The turning housing of a welding robot is open at the top behind its motor. This part keeps spatter off the cables below. Positions are in mm from the turning axis, x forward and y left, on the housing's flat top.

- Six M5 threads: (-168, 178), (-128, 190), (-208, 18), (-196, -71), (-145, -150), (-51, -203).
- The housing wall's outside is at radius 221, with a rounded corner of radius 18 about (-166, 176).
- A post 28 across stands up at (-175, -147).
- Keep clear of a motor 100 square about (-46, 120), its socket, which reaches back to x -116 between y 104 and 136, 33 above the flat top, a cable clamp that reaches back to x -63 between y ±52, with leads rising behind it, and a lifting post between x -63 and 9, y -90 and -52.
- It carries no load but must not rattle.
- 400 a year.

Nothing here needs depth, so a flat crescent of 2 mm mild steel does the job, laser cut and painted. Steel stands up to weld spatter.

The outer edge follows the wall at 219 mm radius, just inside it, so no rim sticks out. The inner edge runs at x = -100 behind the cable clamp, which leaves a way for the leads to rise, and steps back to x = -124 beside the motor. Six 5.5 mm holes take the M5 screws.

The post stands across the rim. A 36 mm hole about its centre therefore cuts an open notch, with about 4 mm of air round the post, and the cover drops straight on.

Both edges of the outline get a 0.4 mm chamfer, because hands reach in here for the cables. At over 400 mm long the cover is too big for our tumbler, so the mill does it.

The part in FreeCAD (millimetres):

```python
"""Deck cover."""

import math

import FreeCAD as App
import Part
from FreeCAD import Vector

BREAK = 0.4  # chamfer of the milled edges that a hand meets
CLEAR = {3: 3.4, 4: 4.5, 5: 5.5, 6: 6.6, 8: 9, 10: 11, 12: 13.5, 16: 18}


def polar(radius, angle, x=0, y=0):
    return x + radius * math.cos(math.radians(angle)), y + radius * math.sin(math.radians(angle))


def tangents(circles):
    """The straight runs of a band laid anticlockwise round the circles: start, end and outward direction of each."""
    runs = []
    for (x0, y0, r0), (x1, y1, r1) in zip(circles, circles[1:] + circles[:1]):
        out = math.degrees(math.atan2(y1 - y0, x1 - x0) - math.acos((r0 - r1) / math.hypot(x1 - x0, y1 - y0)))
        runs.append((polar(r0, out, x0, y0), polar(r1, out, x1, y1), out))
    return runs


def outline(circles):
    """The face inside that band: arcs and their tangents."""
    runs, edges = tangents(circles), []
    for (x, y, r), (_, arrive, way_in), (leave, end, way_out) in zip(circles, runs[-1:] + runs[:-1], runs):
        turn = (way_out - way_in) % 360 if r > 0 else -((way_in - way_out) % 360)
        middle = polar(r, way_in + turn / 2, x, y)
        edges.append(Part.Arc(Vector(*arrive, 0), Vector(*middle, 0), Vector(*leave, 0)).toShape())
        edges.append(Part.LineSegment(Vector(*leave, 0), Vector(*end, 0)).toShape())
    return Part.Face(Part.Wire(edges))


TURRET_R = 223
REAR_LUG_ANGLE = -140
STOP_POST = Vector(*polar(228, REAR_LUG_ANGLE), 0)  # the post at the rim
DECK_SCREWS = [(-168, 178), (-128, 190), *(polar(209, a) for a in (175, 200, 226, 256))]
COVER_T = 2


def deck_cover_blank():
    rim = [(-114, 190, 8), (-166, 176, 16), (0, 0, TURRET_R - 4), (-30, -208, 9), (-30, -112, 8), (-92, -96, -8), (-108, 48, 8), (-116, 70, -8), (-116, 166, -8)]
    plate = outline(rim).extrude(Vector(0, 0, COVER_T))
    holes = [Part.makeCylinder(CLEAR[5] / 2, COVER_T + 2, Vector(x, y, -1)) for x, y in DECK_SCREWS]
    # the post's hole opens through the rim; its seam is turned outwards, clear of the plate
    notch = Part.makeCylinder(36 / 2, COVER_T + 2, STOP_POST - Vector(0, 0, 1))
    holes.append(notch.rotated(STOP_POST, Vector(0, 0, 1), REAR_LUG_ANGLE))
    return plate.cut(holes).Solids[0]


blank = deck_cover_blank()
rims = [edge for face in blank.Faces if face.BoundBox.ZLength < 0.01 for edge in face.OuterWire.Edges]
cover = blank.makeChamfer(BREAK, rims)

result = cover
Part.show(result)
```
